This tub encloses and carries the base of a benchtop robot arm that moves microplates. From the base's middle, x runs lengthwise, y across, z up from the bench.

- Chassis: 636 x 200 mm, underside at z = 13, with mains parts on it. Its six M4 threads, at x = -270, 0 and 270, y = ±88, take screws through the tub's floor. The 18 kg machine and two 60 N racks put 74 N on each rubber foot, 3 mm high, at (±295, ±92).
- Deck: its skirt ends at z = 93, 733 x 222 mm inside. Bosses hang from it to z = 82.5, with faces at x = ±363.1 (y = ±78) and y = ±106.6 (x = 0). Each has an M3 insert at z = 87.5.
- Connectors: 184 x 52 mm through the +x end, centred at z = 49. Their steel panel stands inside; its tab, 166 mm wide, runs back over the chassis with its underside at z = 19.
- Air: 28 x 168 mm through the floor at x = -347.5.
- Lamp: 6.5 mm, -x end, y = -78, z = 53.
- Chassis screws reached from below: a joining platform's M5 thumbscrews at (-150, ±70), (100, 70); the power supply's M3 screws at (212.5, 35), (267.5, 35).

Spills must drain. One person lifts it by the ends. Keep within 850 x 260 mm. 400 a year; the whole product has 25,000 euros for tooling.

A tub over 730 mm long, at 400 a year, doesn't suit an injection mould on this budget. I pressure-form it from thick sheet, with 1.2° of draft, then rout and paint it. The ABS is flame-retardant because mains parts lie inside.

The 6.7 mm wall is set by the top edge. There the outside is routed back to a band of 731 x 218 mm that passes inside the deck's skirt, and a 2.4 mm lip remains. The lip takes countersunk M3 screws into the deck's bosses. It ends at z = 95, so the skirt overlaps it by 2 mm.

A formed floor isn't accurate enough to set the chassis's height. Six 20 mm seats are routed to z = 7, leaving 4 mm of floor, and 6 mm spacers bring the chassis to 13.

Both ends are raised to z = 15, which leaves room for fingers. The five 8 mm holes under the chassis screws also serve as drains.

The part in build123d (millimetres):

```python
"""Lower housing."""

from functools import cache
from math import radians, tan
from build123d import *

FOOT_H = 3
TUB_L, TUB_W, TUB_WALL, TUB_DRAFT, TUB_R = 735, 222, 6.7, 1.2, 3
KEEL_L, NOTCH_Z, END_W, END_Z = 686, 74, 203, 15  # the corners are notched, and the ends raised for the fingers
LEDGE_Z, LEDGE_R, BAND_L, BAND_W, BAND_R, LIP, RIM_Z = 82, 2, 731, 218, 4, 2.4, 95
WINDOW_W, WINDOW_H, WINDOW_Z, WINDOW_R = 184, 52, 49, 3.5  # the sill clears a D-sub hood 16.5 thick
HATCH_X, HATCH_L, HATCH_W, HATCH_R = -347.5, 28, 168, 6  # the air inlet, at the end away from the mains
TAB_ROOM, TAB_ROOM_X, TAB_ROOM_R, TAB_SKIN = (32, 184), 345.1, 8.5, 3.5  # under the panel's tab the floor stays shut, and backs the sill
LAMP_D, LAMP_Y, LAMP_Z = 6.5, -78, 53
DECK_L = 741
BAND_SCREW_Z = 87.5
BAND_SCREW_Y = 78
BOSS_Z = 82.5
ENDS = [Rot(), Rot(0, 0, 180)]  # the tub's two ends
FLOOR_SEAT_D, FLOOR_SEAT_Z, FLOOR_SPACER = 20, FOOT_H + 4, 6  # routed from the tool's side, so that no height depends on the formed floor
FLOOR_Z = FLOOR_SEAT_Z + FLOOR_SPACER
FLOOR_XY = [(x, y) for x in (-270, 0, 270) for y in (-88, 88)]
DOCK_XY, DRAIN_D = [(-150, -70), (-150, 70), (100, 70)], 8  # M5, for the three thumbscrews of an instrument's joining platform
SUPPLY_XY = (240, 35)
SUPPLY_PITCH = 55
CLEAR = {2: 2.4, 2.5: 2.9, 3: 3.4, 4: 4.5}
SINK = {2: 4.4, 3: 6.3, 4: 9.4}
X, Y, Z = Vector(1, 0, 0), Vector(0, 1, 0), Vector(0, 0, 1)
SINKS = (Align.CENTER, Align.CENTER, Align.MAX)


def level(points, z):
    return [(x, y, z) for x, y in points]


def spots(points, out, frame=Location()):
    """A place at each point, its z along out."""
    return [frame * Plane(p, z_dir=out).location for p in points]


def drill(points, out, d, depth):
    with Locations(*spots(points, out)):
        Cylinder(d / 2, depth, align=SINKS, mode=Mode.SUBTRACT)


def sink(points, out, d, depth):
    """Clearance holes, countersunk for ISO 7046 heads."""
    drill(points, out, CLEAR[d], depth)
    with Locations(*spots(points, out)):
        Cone(d / 2, SINK[d] / 2, (SINK[d] - d) / 2, align=SINKS, mode=Mode.SUBTRACT)


def either_side(size):
    return (-size / 2, size / 2)


BAND_HOLES = [([(s * BAND_L / 2, s * y, BAND_SCREW_Z) for y in (-BAND_SCREW_Y, BAND_SCREW_Y)], s * X) for s in (1, -1)] + [([(0, s * BAND_W / 2, BAND_SCREW_Z)], s * Y) for s in (1, -1)]
SUPPLY_HOLES = [(SUPPLY_XY[0] + x, SUPPLY_XY[1]) for x in either_side(SUPPLY_PITCH)]


def tub_size(z):
    """Length and width of the lower housing at a height."""
    return [size + 2 * (z - FOOT_H) * tan(radians(TUB_DRAFT)) for size in (TUB_L, TUB_W)]


@cache
def tub_bodies(top):
    """The outside of the lower housing, and the room within."""
    foot, crest = Vector(KEEL_L / 2, FOOT_H), Vector(tub_size(NOTCH_Z)[0] / 2, NOTCH_Z)
    low, high = foot - (crest - foot) / 4, crest + (crest - foot) / 4
    with BuildPart() as notch:
        with BuildSketch(Plane.XZ):
            Polygon(low, (high.X, low.Y), high, align=None)
        extrude(amount=TUB_W, both=True)
        with BuildSketch(Plane.XY.offset(top)):
            Rectangle(2 * TUB_L, END_W + 2 * (top - END_Z) * tan(radians(TUB_DRAFT)))
        extrude(amount=END_Z - top, taper=TUB_DRAFT, mode=Mode.SUBTRACT)
    with BuildPart() as tub:
        with BuildSketch(Plane.XY.offset(top)):
            Rectangle(*tub_size(top))
        extrude(amount=FOOT_H - top, taper=TUB_DRAFT)
        with Locations(*ENDS):
            add(notch.part, mode=Mode.SUBTRACT)
        edges = [e for e in tub.edges() if e.center().Z < top - 1]
        roots = [e for e in edges if abs(e.center().X) < crest.X - 8 and abs(e.center().Y) < END_W / 2 + 2 and e.center().Z > FOOT_H + 1 and e.length > 40]
        room = tub.part.fillet(TUB_R, roots)
        fillet(edges, TUB_R)
    return tub.part, offset(room, -TUB_WALL)


outside, room = tub_bodies(RIM_Z + 15)
with BuildPart() as housing:
    add(outside)
    split(bisect_by=Plane.XY.offset(LEDGE_Z), keep=Keep.BOTTOM)
    fillet(housing.edges().group_by(Axis.Z)[-1], LEDGE_R)
    with BuildSketch(Plane.XY.offset(LEDGE_Z)):  # the recessed band
        RectangleRounded(BAND_L, BAND_W, BAND_R)
    extrude(amount=RIM_Z - LEDGE_Z)
    add(room, mode=Mode.SUBTRACT)
    with BuildSketch(Plane.XY.offset(BOSS_Z - 0.5)):  # upright inside, for the deck's bosses
        RectangleRounded(BAND_L - 2 * LIP, BAND_W - 2 * LIP, BAND_R + 1)
    extrude(amount=RIM_Z, mode=Mode.SUBTRACT)
    with BuildSketch(Plane.YZ.offset(TUB_L / 2 - 12)):
        with Locations((0, WINDOW_Z)):
            RectangleRounded(WINDOW_W, WINDOW_H, WINDOW_R)
    extrude(amount=20, mode=Mode.SUBTRACT)
    with BuildSketch():  # the air inlet
        with Locations((HATCH_X, 0)):
            RectangleRounded(HATCH_L, HATCH_W, HATCH_R)
    extrude(amount=END_Z + TUB_WALL + 0.5, mode=Mode.SUBTRACT)
    with BuildSketch(Plane.XY.offset(END_Z + TAB_SKIN)):  # room for the panel's tab
        with Locations((TAB_ROOM_X, 0)):
            RectangleRounded(*TAB_ROOM, TAB_ROOM_R)
    extrude(amount=TUB_WALL, mode=Mode.SUBTRACT)
    drill(level(FLOOR_XY, FLOOR_Z), Z, FLOOR_SEAT_D, FLOOR_SPACER)
    drill(level(SUPPLY_HOLES + DOCK_XY, FOOT_H), -Z, DRAIN_D, TUB_WALL + 1)  # under the chassis: drains, and the way to its screws
    for points, out in BAND_HOLES:
        sink(points, out, 3, LIP + 1)
    sink(level(FLOOR_XY, FOOT_H), -Z, 4, TUB_WALL + 1)
    drill([(-DECK_L / 2, LAMP_Y, LAMP_Z)], -X, LAMP_D, 12)

result = housing.part
```
